- Closes the tail end of a small gearbox shaft, and carries a car wheel or a spinning tail.
- z = 0 is the wheel's seat; z points away from the gearbox.
- The steel shaft is 1.2 mm across. It ends at z = 3.3 and is knurled from z = 1.5.
- The gearbox's tail wall is at z = -3.2 and must not be touched.
- Wheel: bore 2.9 mm, 5.2 mm deep, slit 1.3 mm wide. Tail: an open clip, 4 mm wide, with a 2.9 mm bore.
- Both come off at about 10 N; this piece must stay. A child fits it with no more than 40 N.
- 0.2 mN m, 3,800 rpm, side load up to 15 N at the seat.
- 200,000 a year.

There is little length between seat and tail wall, so the grip on the shaft has to lie inside the peg that carries the wheel. The blind bore is 4.5 mm deep. It slides over plain wire first and tightens on the last 1.8 mm, where the knurl is. I expect it to hold about 35 N, well over the 10 N that frees a wheel.

The peg is 3 mm across at the root, which spreads a wheel's slit bore or a tail's clip by 0.1 mm. Its tip is 2.85 mm and only guides. A key 1.1 mm wide stands in the slit or the clip's mouth and drives it. With steel inside for 3.3 mm, the side load at the seat falls on the shaft.

A 4.8 mm collar, 1.2 mm thick, gives the wheel its seat and stays 2 mm off the gearbox. The piece is moulded in ABS, parted under the collar.

CAD program (FreeCAD, mm):

```python
"""Shaft cap."""

import FreeCAD as App
import Part
from FreeCAD import Vector

PEG = 3.0
LEAD_IN = 0.3
SHAFT_D = 1.2
SHAFT_X = -21.0
SHAFT_TIGHT, SHAFT_GUIDE, KNURL_L = 0.015, 0.04, 1.8
DRIVE_PEG_L, KEY_W, KEY_R, KEY_H = 5.0, 1.1, 2.3, 1.6  # key
DRIVE_TIP_D = 2.85
CAP_X, CAP_COLLAR = -17.7, (4.8, 1.2)


def turned(profile, start):
    """A round feature: (radius, distance) points, stacked up along z from start."""
    stages = []
    for (r0, z0), (r1, z1) in zip(profile, profile[1:]):
        base = Vector(0, 0, start + z0)
        if r0 == r1:
            stages.append(Part.makeCylinder(r0, z1 - z0, base))
        else:
            stages.append(Part.makeCone(r0, r1, z1 - z0, base))
    return stages[0].multiFuse(stages[1:]).removeSplitter()


def shaft_bore(start, end):
    """A blind bore along z that slides over a shaft and grips its knurled end."""
    free, tight, depth = (SHAFT_D + SHAFT_GUIDE) / 2, (SHAFT_D - SHAFT_TIGHT) / 2, end - start
    grip = depth - KNURL_L
    return turned([(free + LEAD_IN * 0.6, 0), (free, LEAD_IN), (free, grip - LEAD_IN), (tight, grip), (tight, depth)], start)


def drive_peg():
    """The cap's peg: a keyed root that spreads the wheel's slit bore or the tail's clip, and a thinner tip with a ball end."""
    peg = turned([(PEG / 2, 0), (PEG / 2, KEY_H), (DRIVE_TIP_D / 2, KEY_H + 0.5), (DRIVE_TIP_D / 2, DRIVE_PEG_L)], 0)
    tip = [e for e in peg.Edges if abs(e.CenterOfMass.z - DRIVE_PEG_L) < 1e-4]
    peg = peg.makeFillet(DRIVE_TIP_D / 2 - LEAD_IN, tip)
    key = Part.makeBox(KEY_W, KEY_R, KEY_H, Vector(-KEY_W / 2, 0, 0))
    return peg.fuse(key).removeSplitter()


d, length = CAP_COLLAR
cap = Part.makeCylinder(d / 2, length, Vector(0, 0, -length))
cap = cap.fuse(drive_peg()).removeSplitter()
cap = cap.cut(shaft_bore(-length, CAP_X - SHAFT_X))

result = cap.removeSplitter()
Part.show(result)
```
